The rear end of this gravel bicycle has a few millimetres of travel. A yoke slides toward the frame, guided by two pins, and the part wanted here is the spring between them.

- The faces of yoke and frame are flat, parallel and about 84 x 24 mm. They stand 12 mm apart at rest and 5 mm at full stroke.
- Two 12 mm pins cross the gap, 31 mm to each side of the middle.
- Stiffness about 270 N/mm at first, rising steeply near 5 mm so that the stroke ends without a knock.
- No rattle at rest, and nothing may squeeze out beyond the faces in normal riding.
- It must spring back after every bump and stand water, mud and frost without care.
- Yearly need: 10,000.

A steel spring would need a separate bump stop. A block of microcellular polyurethane does both jobs. At 0.5 g/cm³, against about 1.2 for solid polyurethane, its cells are shut when 13 mm has become about 13 x 0.5 / 1.2 = 5.4 mm. That is close to the 5 mm where the stroke has to end.

The block is moulded 13 mm thick for a 12 mm gap, so 1 mm of preload keeps it from rattling. With about 1,450 mm² of section, 270 N/mm asks for a modulus of 270 x 13 / 1,450, or roughly 2.5 MPa.

It is smaller than the faces it sits between: 80 x 20 mm at its ends and about 83 x 23 mm at the middle. The margin gives it room to bulge. Two 12 mm holes let the pins through and hold it in place, so it needs no glue.

CAD program (FreeCAD, mm):

```python
"""Elastomer."""

import math

import FreeCAD as App
import Part
from FreeCAD import Vector

ELASTOMER_T = 12
PIN_X = 31
PIN_D = 12
EAR_L = 58
ELASTOMER_FREE = ELASTOMER_T + 1
EARS = [(ELASTOMER_T, 42, 6, 35, 12), (35, 42.5, 7, 19, 17), (EAR_L, 42, 8.5, 15, 13.5)]  # z, then half width and half height at the flank and at the ridge


def mirrored(half):
    return half + [(-x, y) for x, y in half[::-1]]


PINS = [(x, 0) for x in (PIN_X, -PIN_X)]


def ear_section(flank_x, flank, ridge_x, ridge, z):
    corners = mirrored([(ridge_x, -ridge), (flank_x, -flank), (flank_x, flank), (ridge_x, ridge)])
    points = [Vector(x, y, z) for x, y in corners]
    radii = [5, 4, 4, 5] * 2
    arcs = []
    for i, (corner, radius) in enumerate(zip(points, radii)):
        back = (points[i - 1] - corner).normalize()
        ahead = (points[(i + 1) % len(points)] - corner).normalize()
        half_angle = back.getAngle(ahead) / 2
        setback = radius / math.tan(half_angle)
        middle = corner + (back + ahead).normalize() * (radius / math.sin(half_angle) - radius)
        arcs.append((corner + back * setback, middle, corner + ahead * setback))
    edges = []
    for i, (start, middle, end) in enumerate(arcs):
        edges.append(Part.Arc(start, middle, end).toShape())
        edges.append(Part.LineSegment(end, arcs[(i + 1) % len(arcs)][0]).toShape())
    return Part.Wire(edges)


# Microcellular polyurethane of 0.5 g/cm3, 270 N/mm: the rear axle rises 2.5 mm under the rider, and when it has risen 10 mm the gap has closed by 7 mm, to 5 mm, where the cells are shut and end the stroke
_, flank_x, flank, ridge_x, ridge = EARS[0]
rows = ((0, 2), (ELASTOMER_FREE / 2, 0.6), (ELASTOMER_FREE, 2))  # barrelled, with room to bulge, and fitted with 1 mm of preload
sections = [
    ear_section(flank_x - inset, flank - inset / 2, ridge_x - inset / 2, ridge - inset, z)
    for z, inset in rows
]
block = Part.makeLoft(sections, True, False, False, 8)
for x, y in PINS:
    block = block.cut(Part.makeCylinder(PIN_D / 2, ELASTOMER_FREE + 2, Vector(x, y, -1)))

result = block
Part.show(result)
```
